Under the pump, valves and column of a chromatograph lies a tray that catches leaks and leads them to a waste can. Datum: the cabinet's mid-plane, its front face, and the steel floor the tray lies on.

- Free floor: 135 mm either side of the middle, from depth 74 to a wall at 150.
- A rubber lip on that wall sheds drips at depth 142, 15 mm above the floor. They must fall inside.
- Drain: an M10 x 1 outlet with an 18 mm flange that stands 1 mm high, 100 mm right of the middle at depth 125, sealed against the tray.
- A leak sensor's tip hangs 2.1 mm above the steel floor, 70 mm right of the middle at depth 135, and must not touch.
- A leak may run at 10 mL/min, the pump's full flow: ethyl acetate, cyclohexane or dichloromethane.
- No seams. 200 a year.

Seams are ruled out, which leaves folded sheet out too. I form the tray from one sheet of PP over a simple tool. That suits 200 a year, where an injection mould wouldn't pay.

It measures 266 x 72 mm at the rim and is 14 mm high, so it passes 1 mm under the rubber lip. The lip's edge ends about 4 mm inside the rear wall. The tray holds about 0.2 L. If the drain were blocked, a 10 mL/min leak would need some 20 minutes to fill it.

The 1.8 mm floor leaves 0.3 mm under the sensor's tip, so even a thin film is noticed. A formed sheet can vary by as much, so this gap has to be checked at assembly. The walls lean out by 5° to release from the tool, with 8 mm corners in plan and 4 mm round the bottom.

A 10.2 mm hole takes the drain. PP stands short contact with these solvents, but cyclohexane and dichloromethane swell it if they stay, so the drain matters. It can't take the last millimetre, because its flange stands that high on a flat floor: some 17 mL stays behind and must be wiped up after a leak.

CAD program (CadQuery, mm):

```python
"""Cabinet drip tray, drawn in its place: z = 0 is the bench, 54 mm below the steel floor that the tray lies on."""

import math
import cadquery as cq

FLANGE = 20
PANEL_THREAD = (10, 1)
CASE_W = 310
PLINTH_Z = (4, 54)
FLOOR_Z = PLINTH_Z[1]
BULKHEAD_Y = (150, 151.5)
TRAY_Y, TRAY_H, TRAY_T, TRAY_R, TRAY_DRAFT = (76, BULKHEAD_Y[0] - 2), 14, 1.8, 8, 5  # drip trays
TRAY_W = CASE_W - 2 * FLANGE - 4
TRAY_DRAIN = (CASE_W / 2 - 55, 125)


def tray_hollow(inset):
    """What a drip tray's outer face (inset 0) or its inner face encloses."""
    slope = math.tan(math.radians(TRAY_DRAFT))
    shrink = inset + (TRAY_H - inset) * slope
    y0, y1 = TRAY_Y
    outline = (
        cq.Sketch()
        .rect(TRAY_W - 2 * shrink, y1 - y0 - 2 * shrink)
        .vertices()
        .fillet(TRAY_R - inset)
        .reset()
    )
    return (
        cq.Workplane("XY", origin=(0, (y0 + y1) / 2, FLOOR_Z + inset))
        .placeSketch(outline)
        .extrude(TRAY_H - inset, taper=-TRAY_DRAFT)
        .faces("<Z")
        .edges()
        .fillet(TRAY_R / 2 - inset)
    )


drain = (
    cq.Workplane("XY", origin=(*TRAY_DRAIN, FLOOR_Z))
    .circle((PANEL_THREAD[0] + 0.2) / 2)
    .extrude(TRAY_T)
)

pan = tray_hollow(0).cut(tray_hollow(TRAY_T)).cut(drain)

result = pan
```
